- Carries the tool-turning drive across a robot's wrist, from a belt to a mitre gear.
- Datum: the point where the mitre gears' axes meet; distances along the shaft, mm.
- Mitre gear: bore 8 with a 3 mm keyway, hub's back at 28, teeth centred at 10.5 along and 10.5 out. The gear's bore starts at 10. An M3 set screw at 22 fixes the hub to the shaft.
- Bearings: two 10 × 30 × 9, at 28 to 37 and 57 to 66, in one stub.
- Lip seal: 10 × 26 × 7, at 39 to 46, between gear grease and belt.
- Pulley: bore 8, 3 mm keyway, from 70 to 85, with an M3 set screw at 82.
- Torque 1.0 N m at peak, reversing; about 2,900 rpm.
- The gear's backlash is set by shifting the stub, so the shaft must keep its place in it.
- 800 a year.

The bores fix most diameters: 8 for the gear, 10 through bearings and seal, 8 for the pulley. I add a Ø14 collar from 66 to 69, which rests on the outer bearing. At the other end the 10 mm part stops 0.5 mm inside the inner bearing, so the gear's hub bears on the bearing's ring and not on a step. Collar and hub hold the shaft between them, once the hub's set screw is tight.

The weak spot is the end of the gear's keyseat, at 26. The tooth force is 1.0 / 0.0105 = 95 N, 15.5 mm away, which makes 1.5 N m. On the 6.2 mm of steel left beside the seat that is about 64 MPa, and with the torque's 21 MPa of shear about 74 MPa. The notch at the seat's end about doubles this, to 150 MPa. C45 takes it: it bears some 250 MPa in endless reversed bending.

Both keyseats are 12 long and 1.8 deep, milled after turning on a centre. Only the seal's track, 37 to 48, is hardened, since the lip would groove soft steel. Then the whole 10 mm part is ground to js6, which the bearings need.

The part in CadQuery (millimetres):

```python
"""J6 cross shaft."""

import cadquery as cq

BEARING_6200 = (10, 30, 9)
HTD_3M_FACE, HTD_3M_FLANGE, HTD_3M_HUB = 8, 1, 6
MITRE_BACK = 28
WRIST_BELT_AT = 74
CARTRIDGE_END = 66
SHAFT_END, SHAFT_COLLAR, SHAFT_NOSE = 8, 14, 10
SHAFT_KEY, KEY_LONG, KEY_SEAT = 3, 12, 1.8  # DIN 6885 A

EDGE = 0.4

end_radius = (SHAFT_END - 0.01) / 2
bearing_radius = BEARING_6200[0] / 2
collar_radius = SHAFT_COLLAR / 2
bearing_start = MITRE_BACK + 0.5
shoulder = CARTRIDGE_END + 3
end = WRIST_BELT_AT + HTD_3M_FACE / 2 + HTD_3M_FLANGE + HTD_3M_HUB

# A shaft along z, measured from the point where the mitre gears' axes meet.
shaft = (
    cq.Workplane("XZ")
    .polyline([
        (0, SHAFT_NOSE),
        (end_radius - EDGE, SHAFT_NOSE),
        (end_radius, SHAFT_NOSE + EDGE),
        (end_radius, bearing_start),
        (bearing_radius - EDGE, bearing_start),
        (bearing_radius, bearing_start + EDGE),
        (bearing_radius, CARTRIDGE_END),
        (collar_radius - EDGE, CARTRIDGE_END),
        (collar_radius, CARTRIDGE_END + EDGE),
        (collar_radius, shoulder - EDGE),
        (collar_radius - EDGE, shoulder),
        (end_radius, shoulder),
        (end_radius, end - EDGE),
        (end_radius - EDGE, end),
        (0, end),
    ])
    .close()
    .revolve(360, (0, 0, 0), (0, 1, 0))
)

# The middle of the key's seat at each end.
key_seats = [MITRE_BACK - 2 - KEY_LONG / 2, end - 2 - KEY_LONG / 2]

# Round-ended parallel keys, their length along the shaft.
keys = (
    cq.Workplane("YZ", origin=(SHAFT_END / 2 - KEY_SEAT, 0, 0))
    .pushPoints([(0, middle) for middle in key_seats])
    .slot2D(KEY_LONG, SHAFT_KEY, 90)
    .extrude(SHAFT_KEY)
)

result = shaft.cut(keys)
```
